This is the left wall of a small rover's body, used outdoors in dust and dry weather. One is needed a year. Positions are (x forward of the rocker pivot, z above ground), in mm.

- Outer face 280 from the centre plane; every seam is fixed on a line 12.5 inside it.
- Floor: 1.2 mm sheet, top at z 346.2, fixings at x ±60, ±160, ±260. Its edge lies on a frame tube with a 2 mm wall, and these fixings hold that too.
- Nose wall: inner face x 318, fixings z 375, 425, 475. Tail wall: inner face x -308, top z 400, fixings z 364, 384.
- Lift-off hood: underside through (318, 500), (216, 659.5), (1.5, 659.5), then down and 9° rearward. Its M4 screws sit at x 37 and 183 on the roof, and z 520 on the back.
- A 60 mm pivot tube turns through (0, 400).
- An arm's traverse pulls on M5 screws at (-290, 375) and (-276, 365).
- 22 mm stop button at (262, 462); D-size XLR socket at (200, 462).
- Trainees look in at the electronics.

Floor, nose, tail and hood all meet this wall's edges, so it is a flat panel with a folded edge wherever one of them lands. For a single piece, laser-cut and bent 5052 needs no tooling. I use 2 mm sheet, because the edge behind the hood stands free and the traverse pulls on that end.

Six separate flanges fold inward. They are 22 mm wide, so the fixing line leaves 9.5 mm to the free edge, more than twice the 4.1 mm rivet hole. Each stops short of the corners and folds without meeting the next. The rivet holes are drilled at the trial fit, through both sheets, and along the floor through the frame tube's upper wall as well, which makes 5.2 mm for those rivets to grip.

The hood comes off often, so its three places have 5.4 mm holes for clinch nuts instead of rivets. A 64 mm hole leaves 2 mm round the pivot tube. Two windows with 3 mm corners give the view inside. Cut edges are broken by 0.3 mm for the hands that lift here, and the panel is powder coated.

The part in CadQuery (millimetres):

```python
"""Left side. x is forward of the rocker pivot and y the height above ground; the outer face is z = 0, and z points into the body.
It is drawn as the right wall, with its flanges toward -z, and mirrored at the end."""

from math import cos, radians, sin, tan
import cadquery as cq

PIVOT_Z = 400
TUBE_D = 60
EDGE_BREAK = 0.3  # on cut edges that a hand meets
BOX = 20
FRAME_Z = 325
TAIL_X = -310
NOSE_X = 320
THIN, THICK, BEND_R, LIP, RELIEF = 1.2, 2, 2, 22, 2
FRAME_TOP = FRAME_Z + BOX
FLOOR_Z = FRAME_TOP + THIN
BODY_Y, SEAM_Y, RIVET_HOLE = 280, 267.5, 4.1
TAIL_TOP = 400
KNEE_Z = 500
ROOF_Z = 659.5
ROOF_FROM = 1.5
ROOF_TO = 216
WAIST_Z = 466
BACK_LEAN = 9
WALL_REAR, WALL_FRONT = TAIL_X + THICK, NOSE_X - THICK
SMALL_WINDOW = [(28, 531), (71, 531), (71, 621), (36, 621), (28, 585)]
LARGE_WINDOW = [(89, 531), (189, 531), (209, 519), (246, 519), (246, 545), (214, 601), (193, 621), (101, 621), (89, 598)]
FLOOR_RIVETS_X = [-260, -160, -60, 60, 160, 260]  # the riveter passes on each side of the pivot tube
NOSE_RIVETS_Z, TAIL_RIVETS_Z = [375, 425, 475], [364, 384]
ROOF_SCREWS_X, BACK_SCREW_Z, CLINCH_HOLE = [37, 183], 520, 5.4
STOP_X, STOP_Z, STOP_HOLE = 262, 462, 22.3  # 22 mm push-button hole
CHARGE_X = 200
CHARGE_HOLE = 24
CHARGE_SCREWS = [(-9.5, 12), (9.5, -12)]
PILOT = 2.3
END_SCREWS = [(-290, 375), (-276, 365)]
Z = cq.Vector(0, 0, 1)


def back_x(z):
    """The cab's sloping back at height z."""
    return ROOF_FROM - (ROOF_Z - z) * tan(radians(BACK_LEAN))


def plate(points, radius):
    """A flat piece as thick as the wall, with its corners rounded."""
    return cq.Workplane("XY").polyline(points).close().extrude(-THICK).edges("|Z").fillet(radius)


def flange(sheet, start, end):
    """Folds a flange down from a sheet whose top face is z = 0. It runs along the edge from start to end, which has the sheet to its left."""
    a, b = cq.Vector(start), cq.Vector(end)
    length = (b - a).Length
    way = (b - a).normalized()
    inward, depth = Z.cross(way), BEND_R + THICK + 1.5
    notch = (
        cq.Workplane(cq.Plane(origin=a, xDir=way, normal=Z))
        .center(-RELIEF, -1)
        .rect(length + 2 * RELIEF, depth + 1, centered=False)
        .extrude(-THICK)
    )
    outer_r = BEND_R + THICK
    bend = (
        cq.Workplane(cq.Plane(origin=a, xDir=inward, normal=way))
        .moveTo(depth + 1, 0)
        .lineTo(outer_r, 0)
        .tangentArcPoint((0, -outer_r), relative=False)
        .lineTo(0, -LIP)
        .lineTo(THICK, -LIP)
        .lineTo(THICK, -outer_r)
        .tangentArcPoint((outer_r, -THICK), relative=False)
        .lineTo(depth + 1, -THICK)
        .close()
        .extrude(length)
    )
    return sheet.cut(notch).union(bend)


def break_edges(sheet, size):
    """Breaks the outline and the windows of a piece that is cut from a wall, on both faces."""
    cut, skin = [], []
    for face in sheet.faces().vals():
        rim = face.Edges()
        if 2 * face.Area() / sum(edge.Length() for edge in rim) < THICK + 0.01:  # a cut face is no wider than the wall
            cut += rim
        else:
            skin += rim
    edges = [edge for edge in cut if any(edge.isSame(other) for other in skin)]
    return sheet.newObject(edges).chamfer(size)


BACK_NORMAL = cq.Vector(-cos(radians(BACK_LEAN)), sin(radians(BACK_LEAN)), 0)

seam = SEAM_Y - BODY_Y
corners = [(WALL_REAR, FLOOR_Z), (WALL_FRONT, FLOOR_Z), (WALL_FRONT, KNEE_Z), (ROOF_TO, ROOF_Z), (ROOF_FROM, ROOF_Z), (back_x(WAIST_Z), WAIST_Z), (WALL_REAR, TAIL_TOP)]
knee, brow = cq.Vector(corners[2]), cq.Vector(corners[3])
slope = (brow - knee).normalized()

panel = plate(corners, BEND_R)
for start, end in [
    ((WALL_REAR + 20, FLOOR_Z), (WALL_FRONT - 20, FLOOR_Z)),
    ((WALL_FRONT, FLOOR_Z + 12), (WALL_FRONT, KNEE_Z - 10)),
    (knee + slope * 16, brow - slope * 16),
    ((ROOF_TO - 15, ROOF_Z), (ROOF_FROM + 15, ROOF_Z)),
    ((back_x(BACK_SCREW_Z + 25), BACK_SCREW_Z + 25), (back_x(BACK_SCREW_Z - 25), BACK_SCREW_Z - 25)),
    ((WALL_REAR, TAIL_TOP - 8), (WALL_REAR, FLOOR_Z + 9.5)),
]:
    panel = flange(panel, start, end)
for window in (SMALL_WINDOW, LARGE_WINDOW):
    panel = panel.cut(plate(window, 3))
panel = break_edges(panel, EDGE_BREAK)

# holes in the wall
for d, places in [
    (TUBE_D + 4, [(0, PIVOT_Z)]),
    (5.5, END_SCREWS),
    (STOP_HOLE, [(STOP_X, STOP_Z)]),
    (CHARGE_HOLE, [(CHARGE_X, STOP_Z)]),
    (PILOT, [(CHARGE_X - x, STOP_Z + z) for x, z in CHARGE_SCREWS]),
]:
    panel = panel.cut(cq.Workplane("XY").pushPoints(places).circle(d / 2).extrude(-THICK))

# holes in the flanges
panel = panel.cut(
    cq.Workplane("XZ", origin=(0, FLOOR_Z, seam))
    .pushPoints([(x, 0) for x in FLOOR_RIVETS_X])
    .circle(RIVET_HOLE / 2)
    .extrude(-THICK)
)
for x, heights in ((WALL_FRONT - THICK, NOSE_RIVETS_Z), (WALL_REAR, TAIL_RIVETS_Z)):
    panel = panel.cut(
        cq.Workplane("YZ", origin=(x, 0, seam))
        .pushPoints([(z, 0) for z in heights])
        .circle(RIVET_HOLE / 2)
        .extrude(THICK)
    )
panel = panel.cut(
    cq.Workplane("XZ", origin=(0, ROOF_Z, seam))
    .pushPoints([(x, 0) for x in ROOF_SCREWS_X])
    .circle(CLINCH_HOLE / 2)
    .extrude(THICK)
)
spot = cq.Vector(back_x(BACK_SCREW_Z), BACK_SCREW_Z, seam)
panel = panel.cut(
    cq.Workplane(cq.Plane(origin=spot + BACK_NORMAL, xDir=Z, normal=BACK_NORMAL))
    .circle(CLINCH_HOLE / 2)
    .extrude(-(THICK + 2))
)

result = panel.mirror("XY")
```
